A small robot's horizontal deck has to be joined to its two upright side plates. Four of these pieces do it, 12,000 a year.

- Datum: the line where the deck's underside meets the plane of the side plate's inner face, at 90 degrees.
- The deck has an M4 bolt 15 mm in from that line; the side plate has one 15 mm below it.
- Nuts, 7 mm across flats, sit on the inside and need a spanner.
- The deck ends 5 mm short of the line and the side plate 7 mm short, so the piece bridges the corner alone.
- Worst load: 35 N down at the deck's bolt.
- A motor begins 12.5 mm to one side of the bolts.
- Students handle it: no sharp edges, no rust from hands.

The load bends the piece by 35 N × 15 mm = 525 N mm, and that moment runs down the upright to its bolt. I make it from 1.9 mm stainless steel, 14 mm wide. Through the 4.5 mm hole the section is 9.5 mm wide, so the stress is 525 / 5.7 mm³ = 92 MPa, less than half of yield.

Stainless needs no coating, so the pieces can be tumbled and handled bare. At 12,000 a year a progressive die pierces, bends and parts them.

Both legs are 22 mm long with the hole 15 mm from the outer corner, so the piece fits either way round. A nut then keeps about 9 mm from the other leg, enough for a socket. The inside bend radius is 2 mm, about the sheet's thickness. The 14 mm width leaves 5.5 mm to the motor. The ends are rounded almost to half circles, so no corner is left to catch a hand.

The model, in build123d:

```python
"""Angle bracket, drawn upside down: the deck's underside is z = 0 and the side plate's inner face x = 0, but the upright, which hangs down in the robot, points to +z."""

from build123d import *

M4_CLEAR = 4.5
ANGLE_W = 14
ANGLE_T = 1.9
ANGLE_R = 2
ANGLE_HOLE = 15


def rounded_polygon(corners):
    """A face through (x, y) or (x, y, corner radius)."""
    with BuildSketch(mode=Mode.PRIVATE) as sketch:
        Polygon(*[c[:2] for c in corners], align=None)
        for x, y, r in (c for c in corners if len(c) == 3):
            fillet(sketch.vertices().sort_by_distance((x, y, 0))[0], r)
    face = sketch.sketch.face()
    return face if face.normal_at().Z > 0 else -face


def angle_section(foot, upright, t, r):
    """A bent angle with its outer corner at the origin, the foot along -x and the upright along +y."""
    return rounded_polygon([(-foot, 0), (0, 0, r + t), (0, upright), (-t, upright), (-t, t, r), (-foot, t)])


leg = ANGLE_HOLE + ANGLE_W / 2
with BuildPart() as bracket:
    with BuildSketch(Plane.XZ):
        add(angle_section(leg, leg, ANGLE_T, ANGLE_R))
    extrude(amount=ANGLE_W / 2, both=True)
    ends = bracket.edges().filter_by(Axis.Z).group_by(Axis.X)[0] + bracket.edges().filter_by(Axis.X).group_by(Axis.Z)[-1]
    fillet(ends, ANGLE_W / 2 - 0.1)
    with Locations((-ANGLE_HOLE, 0, 0), Location((0, 0, ANGLE_HOLE), (0, 90, 0))):
        Hole(M4_CLEAR / 2)

result = bracket.part
```
